Design the plate on which a stack lift is built. It sits on a steel deck, over a window 62 mm wide from Y -125 to -39. The stack's centre is the origin.

- Deck threads: M6 at X ±37, Y -90 and 0.
- Four 10 mm guide rods, up to 280 mm tall, stand 47.75 mm from the centre, 40 degrees either side of the X axis.
- Lift screw at Y -70. From below come a 26 mm bearing that enters 2 mm, its block with M4 screws on a 26 mm square, and motor posts with M5 studs on a 47.14 mm square.
- Linear bushing at Y -108: 21 mm body, M4 screws on a 32 mm circle, from below.
- Home switch on top: M3 at X 29 and 39, Y -72. Its lead passes at X 39, Y -48.

The stack weighs 5 kg. A jam can load the screw with 1.5 kN. We build 40 a year.

Screw, bushing and rods must stand parallel, so one plate carries them all. It is 6061, 92 × 167 mm and 15 mm thick, milled from both faces.

The bushing's and the bearing's seats are both bored from below in one set-up, which keeps guide and screw in line. The bearing enters a 26 mm recess, 2 mm deep, with a 22 mm hole above it.

The thickness comes from the threads and the rods. The M5 holes are drilled about 12 mm deep from below and must not break through the top. The tall rods need a long seat, so theirs go through the whole plate. They are reamed to 9.97 mm, and the rods are pressed in without any screws.

The four M6 heads are sunk below the top face. A 6 mm hole lets the switch's lead pass down through the plate.

The part in CadQuery (millimetres):

```python
"""Lift base."""

import math
import cadquery as cq

PITCH_OF = {3: 0.5, 4: 0.7, 5: 0.8, 6: 1, 8: 1.25, 10: 1.5}
CLEARANCE = {3: 3.4, 4: 4.5, 5: 5.5, 6: 6.6, 8: 9, 10: 11}
SINK_D = {3: 6, 4: 8, 5: 9.5, 6: 11, 8: 14, 10: 17.5}
SINK = {size: size + 0.5 for size in SINK_D}
LEAD_IN = 0.5
TIGHT = 0.03
PART_D = 84
LIFT_BASE_W, LIFT_BASE_Y, LIFT_BASE_T = 92, (-127, 40), 15
LIFT_SCREWS = [(x, y) for x in (-37, 37) for y in (-90, 0)]
SCREW_Y = -70
GUIDE_Y = -108
CAGE_ROD_D = 10
CAGE_PLAY = 0.75
CAGE_ANGLE = 40
CAGE_R = (PART_D + CAGE_ROD_D) / 2 + CAGE_PLAY
CAGE = [(sx * CAGE_R * math.cos(math.radians(CAGE_ANGLE)), sy * CAGE_R * math.sin(math.radians(CAGE_ANGLE))) for sy in (-1, 1) for sx in (-1, 1)]
BUSHING_D = 21
BUSHING_PCD = 32
BEARING_D = 26
BEARING_RECESS = 2
BEARING_SHOULDER = 22
BLOCK_HOLES = 26
STEPPER_HOLES = 47.14
HOME_SWITCH, HOME_HOLES, HOME_LEAD = (34, -72), 10, (39, -48)


def tapped(size, depth):
    """Blind threads are drilled three pitches deeper."""
    pitch = PITCH_OF[size]
    r = round(size - pitch + 0.01, 1) / 2
    drilled = depth + 3 * pitch
    cutter = (
        cq.Workplane("XZ")
        .polyline([
            (0, 0),
            (size / 2, 0),
            (size / 2, -depth),
            (r, -depth),
            (r, -drilled),
            (0, -drilled - r * math.tan(math.radians(20))),
        ])
        .close()
        .revolve(360, (0, 0, 0), (0, 1, 0))
        .val()
    )
    return lambda loc: cutter.moved(loc)


top = cq.Workplane("XY", origin=(0, 0, LIFT_BASE_T))
# seen from below, with x and y swapped
screw_side = cq.Workplane("YX", origin=(0, SCREW_Y, 0))
guide_side = cq.Workplane("YX", origin=(0, GUIDE_Y, 0))

part = (
    cq.Workplane("XY")
    .center(0, sum(LIFT_BASE_Y) / 2)
    .rect(LIFT_BASE_W, LIFT_BASE_Y[1] - LIFT_BASE_Y[0])
    .extrude(LIFT_BASE_T)
    .edges("|Z")
    .fillet(2)
)

# Lift screws, cage rods and home switch
rod_d = CAGE_ROD_D - TIGHT
part = (
    part.copyWorkplane(top)
    .pushPoints(LIFT_SCREWS)
    .cboreHole(CLEARANCE[6], SINK_D[6], SINK[6])
    .pushPoints(CAGE)
    .cskHole(rod_d, rod_d + 2 * LEAD_IN, 90)
    .pushPoints([(HOME_SWITCH[0] + s * HOME_HOLES / 2, HOME_SWITCH[1]) for s in (-1, 1)])
    .cutEach(tapped(3, 8), True)
    .pushPoints([HOME_LEAD])
    .cskHole(6, 8, 90)
)

# Guide bushing
part = (
    part.copyWorkplane(guide_side)
    .pushPoints([(0, 0)])
    .cskHole(BUSHING_D, BUSHING_D + 2 * LEAD_IN, 90)
    .polarArray(BUSHING_PCD / 2, 45, 360, 4)
    .cutEach(tapped(4, 9.5), True)
)

# Screw bearing with its lead-in
part = (
    part.copyWorkplane(screw_side)
    .pushPoints([(0, 0)])
    .cboreHole(BEARING_SHOULDER, BEARING_D, BEARING_RECESS)
    .faces("<Z")
    .edges(cq.selectors.NearestToPointSelector((0, SCREW_Y, 0)))
    .chamfer(LEAD_IN)
)

# Bearing block and stepper threads
part = (
    part.copyWorkplane(screw_side)
    .rarray(BLOCK_HOLES, BLOCK_HOLES, 2, 2)
    .cutEach(tapped(4, 9.5), True)
    .rarray(STEPPER_HOLES, STEPPER_HOLES, 2, 2)
    .cutEach(tapped(5, 9.5), True)
)

result = part
```
